- The fixed body of a robot joint: it ties motor, reducer and output bearing to the arm's inner link.
- Datum: the joint's axis and the middle plane of the gap between the links, z toward the output.
- Inner link: bore 74.54 from z −12 to −0.5; four radial M3 screws at z −6, at 45° and every 90°.
- Reducer's fixed ring: 60 across, z 0 to 5. Behind it, down to z −5, come two motor parts of the same diameter. Eight M2.5 screws on a 54 circle, the first at 22.5°, hold all three from behind.
- Reducer's cup: 43.5 across, turning, up to z 12.5.
- Output bearing: 40 × 51 × 5, from z 14.5 to 19.5. A retainer 63.5 across clamps its outer ring.
- The output flange turns round the housing from z 0.5 up, bore 64.5.
- Peak: 36 N m of torque, with as much tilt.
- Yearly need: 15.

Reducer and bearing must share one axis, so one turned piece holds both. It is aluminium 7075-T6, because short M2 and M2.5 threads carry the clamping.

From behind, a 60 mm bore runs 17 mm deep and centres the reducer's ring and the motor parts together. It ends at a rib 9.5 mm thick, which takes the eight M2.5 threads. The rib's bore is 45.5 mm and clears the cup by 1 mm all round.

In front, the bearing seat is 50.99 mm, a light press, and 4.85 mm deep. The bearing stands 0.15 mm proud, so the retainer clamps it before it touches the housing. Eight M2 threads for the retainer sit between the M2.5 ones in angle, so the blind holes pass each other.

Outside, the seat is 74.5 mm. The nose steps down to 63.5 mm, leaving the flange 0.5 mm. At the peak the torque puts 36 / (4 × 0.037) = 243 N on each radial M3 screw, round the axis. The tilt adds at most 36 / (2 × 0.037) = 486 N along the axis, if two opposite screws take it alone. Together that is 543 N, or 108 MPa of shear on the thread's 5.03 mm², which a steel screw stands. The piece is anodised, with its fits masked.

The part in OpenSCAD (millimetres):

```openscad
// Large housing. Here z = 0 lies 8 mm from the brief's datum, toward the output: z is the brief's less 8.

$fn = 96;

BEARING_PRESS = 0.01;
JOINT_GAP = 0.5;
COLLAR = 12;
SEAT_SCREW_Z = 6;
SEAT_SCREW_ANGLES = [45, 135, 225, 315];

seat = 74.5;
nose = 63.5;
cross = [40, 51];
spline = 60;
cup = 43.5;
spline_pcd = 54;
screws = 8;
ahead = 8;

SPLINE_Z = [-8, -3];
CROSS_Z = [6.5, 11.5];
RETAINER_SCREWS = 8;
SPLINE_START = 22.5;
DRAW = 0.15;

eps = 1;

function toward(here, other, c) =
    let (p = [here[0], here[1]], q = [other[0], other[1]])
    p + c * (q - p) / norm(q - p);

// A closed outline with each corner [a, b, c] chamfered by c.
function broken(corners) =
    let (n = len(corners))
    [for (i = [0 : n - 1])
        let (here = corners[i])
        each len(here) > 2
            ? [toward(here, corners[(i + n - 1) % n], here[2]),
               toward(here, corners[(i + 1) % n], here[2])]
            : [here]];

// A blind tapped hole, from its mouth at z = 0 up to the drill's tip.
module tapped_hole(d, depth, tap, tap_depth) {
    rotate_extrude()
        polygon([[0, -eps], [tap / 2, -eps], [tap / 2, tap_depth], [d / 2, tap_depth],
                 [d / 2, depth], [0, depth + 0.6 * d / 2]]);
}

module polar(pcd, count, z, start = 0) {
    for (k = [0 : count - 1])
        rotate([0, 0, start + 360 * k / count])
            translate([pcd / 2, 0, z])
                children();
}

module retainer_screws(z) {
    polar((cross[1] + nose) / 2, RETAINER_SCREWS, z) children();
}

module spline_screws(z) {
    polar(spline_pcd, screws, z, SPLINE_START) children();
}

module radial_taps(wall, tap = 3) {
    for (a = SEAT_SCREW_ANGLES)
        rotate([0, 0, a])
            translate([seat / 2, 0, -ahead - SEAT_SCREW_Z])
                rotate([0, -90, 0])
                    translate([0, 0, -eps])
                        cylinder(d = tap, h = wall + 0.5 + eps);
}

// Section and holes: the seat for the inner link's shell, a nose for the output bearing, and a rib for the circular spline.
module housing() {
    rib = cup / 2 + 1;
    bore = (cross[1] - BEARING_PRESS) / 2;
    top = CROSS_Z[1] - DRAW;
    gap = -ahead;

    difference() {
        rotate_extrude($fn = 192)
            polygon(broken([
                [spline / 2, gap - COLLAR, 0.4],
                [seat / 2, gap - COLLAR, 0.4],
                [seat / 2, gap - JOINT_GAP, 0.3],
                [nose / 2, gap - JOINT_GAP],
                [nose / 2, top, 0.3],
                [bore, top, 0.3],
                [bore, CROSS_Z[0]],
                [rib, CROSS_Z[0]],
                [rib, SPLINE_Z[1]],
                [spline / 2, SPLINE_Z[1]]
            ]));

        radial_taps((seat - spline) / 2);

        spline_screws(SPLINE_Z[1])
            tapped_hole(d = 2.05, depth = 7.5, tap = 2.5, tap_depth = 6);

        retainer_screws(top)
            rotate([180, 0, 0])
                tapped_hole(d = 1.6, depth = 6.2, tap = 2, tap_depth = 5);
    }
}

housing();
```
